One piece a year joins two hubs in a spacecraft's column, between seats 278 mm apart. Heights count from its lower seat. That seat is the top of a 6 mm shelf, which the joint clamps onto the lower hub. Through it the hub's 119.8 mm pilot enters 8 mm, under it eight M6 threads lie on a 146 mm circle 10° each side of the four diagonals, and a 6 mm dowel on one diagonal stands 4 mm proud. Above, a 119.8 mm spigot enters 20 mm, with eight radial M5 threads 12 mm below the tube's end, from 15° at 45° pitch. On each diagonal an arm 12 mm wide bears at 34 to 68 and 154 to 172 mm, with M4 screws at 42 and 163 mm. Launch bends the lower seat with 700 N m. Cables run inside.

The pilots call for a 120 mm bore. A 5 mm wall makes the barrel 130 mm across, with a section modulus of 59,000 mm³. At the lower end 700 N m gives 12 MPa, so the wall is set more by the M4 threads for the arms than by bending.

The lower joint has the large moment, so it gets a 162 mm flange, 10 mm thick, with axial screws and a 2 mm root. The upper joint needs only radial holes. A blind hole with 0.3 mm play takes the dowel, which only sets the angle.

An arm's flat foot would rock on a round tube. Flats 0.4 mm deep, at 64.6 mm radius, are 14.4 mm wide and seat the 12 mm foot.

It is turned from thick 6061-T6 tube; flats and slot are milled. A 136 mm band, the slot, two 12 mm ports and four spare M4 threads for handling complete it.

The model, in FreeCAD:

```python
"""Mid tube. Its lower seat is z = 0; the heights of hubs, band, slot, ports, spare threads and arms are written from the craft's datum, 318 mm lower."""

import math
import FreeCAD as App
import Part
from FreeCAD import Vector

FLIP = App.Placement(Vector(), App.Rotation(Vector(1, 0, 0), 180))
CLEAR = {2: 2.4, 2.5: 2.9, 3: 3.4, 4: 4.5, 5: 5.5, 6: 6.6, 8: 9, 10: 11}
SIDES = (-1, 1)
DRILL_POINT = 118


def tan(degrees):
    return math.tan(math.radians(degrees))


def every(count, start=0):
    """Evenly spaced azimuths. Azimuth 0 is the front (-y), and 90 is the right (+x)."""
    return [start + 360 * k / count for k in range(count)]


def polar(radius, azimuth, z=0):
    """A place at that radius and azimuth, with -y pointing outward."""
    turn = App.Placement(Vector(), App.Rotation(Vector(0, 0, 1), azimuth))
    return turn * App.Placement(Vector(0, -radius, z), App.Rotation())


def ring(pcd, count, z, start=0):
    return [polar(pcd / 2, a, z) for a in every(count, start)]


def radial(d, z, azimuths):
    """Places on a cylinder, with +z pointing outward."""
    outward = App.Placement(Vector(), App.Rotation(Vector(1, 0, 0), 90))
    return [polar(d / 2, a, z) * outward for a in azimuths]


def under(spots):
    return [spot * FLIP for spot in spots]


def lifted(spots, by):
    return [spot * App.Placement(Vector(0, 0, by), App.Rotation()) for spot in spots]


class Holes:
    """Like holes. Each spot lies in a mouth, with +z pointing out of the metal."""

    def __init__(self, spots, d, depth, kind="drill"):
        self.spots = spots
        self.d = d
        self.depth = depth
        self.kind = kind  # drill or tap (through), or blind drill


def drilled(*sets):
    """The metal that these holes take away; blind holes end in the drill's point."""
    out = []
    for holes in sets:
        tool = Part.makeCylinder(holes.d / 2, holes.depth + 1, Vector(0, 0, -holes.depth))
        if "blind" in holes.kind:
            r = holes.d / 2 - 0.1
            tool = tool.fuse(Part.makeCone(r, 0, r / tan(DRILL_POINT / 2), Vector(0, 0, -holes.depth), Vector(0, 0, -1)))
        out += [tool.transformed(spot.toMatrix()) for spot in holes.spots]
    return out


def half_section(*points):
    """Half of a turned piece, from corners (diameter, z) or (diameter, z, chamfer)."""
    spots = [Vector(p[0] / 2, 0, p[1]) for p in points]
    line = []
    for k, (spot, p) in enumerate(zip(spots, points)):
        neighbours = (spots[k - 1], spots[(k + 1) % len(spots)])
        line += [spot + (n - spot).normalize() * p[2] for n in neighbours] if len(p) > 2 else [spot]
    return Part.Face(Part.makePolygon(line + [line[0]]))


def slot_profile(length, width):
    """A slot along y, centred on the origin."""
    r = width / 2
    h = length / 2 - r
    return Part.Face(Part.Wire([
        Part.LineSegment(Vector(r, -h, 0), Vector(r, h, 0)).toShape(),
        Part.Arc(Vector(r, h, 0), Vector(0, h + r, 0), Vector(-r, h, 0)).toShape(),
        Part.LineSegment(Vector(-r, h, 0), Vector(-r, -h, 0)).toShape(),
        Part.Arc(Vector(-r, -h, 0), Vector(0, -h - r, 0), Vector(r, -h, 0)).toShape(),
    ]))


COLUMN_D = 130
COLUMN_WALL = 5
SPIGOT_BORE = 108
COLUMN_BORE = COLUMN_D - 2 * COLUMN_WALL
SEAM_AZ, SEAM_IN = every(8, 15), 12  # radial screws at the upper hub and their distance from the seam, which 10 g bend with 130 N m
LOWER_Z, UPPER_Z = 270, 638  # the two tiers of pitch axes
HUB_H = 84
SHELF_T = 6
FOOT_T = 10
FOOT_PCD = 150
UPPER_SHELF_Z = LOWER_Z + HUB_H / 2
MID_TUBE_Z = UPPER_SHELF_Z + SHELF_T
MID_TUBE_L = UPPER_Z - HUB_H / 2 - MID_TUBE_Z
MID_FLANGE_D, MID_FLANGE_T, MID_FLANGE_PCD, FLANGE_ROOT = 162, 10, 146, 2
BAND_D, BAND_Z = 136, (436, 468)
PORT_D, PORT_AZ, PORT_Z = 12, -20, (392, 495)
SLOT_W, SLOT_AZ, SLOT_Z = 10, 0, (418, 462)
MID_TUBE_SEAM = Holes(radial(COLUMN_D, MID_TUBE_L - SEAM_IN, SEAM_AZ), CLEAR[5], 6)
MID_TUBE_PORTS = Holes([s for z in PORT_Z for s in radial(COLUMN_D, z - MID_TUBE_Z, [PORT_AZ])], PORT_D, 6)
MID_TUBE_SPARES = Holes([s for d, z, a in ((COLUMN_D, 535, 27), (BAND_D, 445, 27), (COLUMN_D, 400, 27), (COLUMN_D, PORT_Z[0], -6)) for s in radial(d, z - MID_TUBE_Z, [a])],
                        4, 9, "tap")  # for handling fixtures, closed by screws
HUB_BOLT_R = (COLUMN_D + SPIGOT_BORE) / 4
FLANGE_BOLTS = [polar(MID_FLANGE_PCD / 2, a + side * 10) for a in every(4, 45) for side in SIDES]
MID_FLANGE_HOLES = Holes(lifted(FLANGE_BOLTS, MID_FLANGE_T), CLEAR[6], MID_FLANGE_T)
DOWEL, DOWEL_IN, DOWEL_PLAY = (6, 20), 10, 0.3
LOWER_DOWEL, UPPER_DOWEL = polar(HUB_BOLT_R, 0), polar(MID_FLANGE_PCD / 2, 45)
FOOT_DOWELS = Holes(ring(FOOT_PCD, 2, FOOT_T, 15), DOWEL[0] + DOWEL_PLAY, FOOT_T)
HUB_DOWEL_HOLE = Holes(under(lifted([LOWER_DOWEL], -HUB_H / 2)), FOOT_DOWELS.d, DOWEL[1] - DOWEL_IN + 1, "blind drill")
MID_FLANGE_DOWEL_HOLE = Holes(under([UPPER_DOWEL]), FOOT_DOWELS.d, HUB_DOWEL_HOLE.depth - SHELF_T, "blind drill")
PANEL_AZ = every(4, 45)
ARM_T = 12
ARM_SCREW_Z = (481, 360)
ARM_SEAT, ARM_FEET = 64.6, ((352, 386), (472, 490))  # radius of the flats on the tube; from and to of each foot
ARM_SEATS = [(low - 2, high + 2) for low, high in ARM_FEET]
MID_TUBE_THREADS = Holes([s for z in ARM_SCREW_Z for s in radial(COLUMN_D, z - MID_TUBE_Z, PANEL_AZ)], 4, 6, "tap")

low, high = (z - MID_TUBE_Z for z in BAND_Z)
part = half_section((COLUMN_BORE, 0, 0.8), (MID_FLANGE_D, 0, 0.5), (MID_FLANGE_D, MID_FLANGE_T, 0.5), (COLUMN_D, MID_FLANGE_T, FLANGE_ROOT), (COLUMN_D, low), (BAND_D, low, 0.5),
                    (BAND_D, high, 0.5), (COLUMN_D, high), (COLUMN_D, MID_TUBE_L, 0.5), (COLUMN_BORE, MID_TUBE_L, 0.8)).revolve(Vector(0, 0, 0), Vector(0, 0, 1), 360)

slot = slot_profile(SLOT_Z[1] - SLOT_Z[0], SLOT_W).extrude(Vector(0, 0, -10))
slot_spot = radial(BAND_D, sum(SLOT_Z) / 2 - MID_TUBE_Z, [SLOT_AZ])[0]
part = part.cut(slot.transformed(slot_spot.toMatrix()))

seats = []
for start, end in ARM_SEATS:
    seat = Part.makeBox(3 * ARM_T, ARM_T, end - start, Vector(-1.5 * ARM_T, -ARM_T, 0))
    seats += [seat.transformed(polar(ARM_SEAT, a, start - MID_TUBE_Z).toMatrix()) for a in PANEL_AZ]
part = part.cut(seats)

part = part.cut(drilled(MID_FLANGE_HOLES, MID_FLANGE_DOWEL_HOLE, MID_TUBE_SEAM, MID_TUBE_PORTS, MID_TUBE_SPARES, MID_TUBE_THREADS))

result = part
Part.show(result)
```
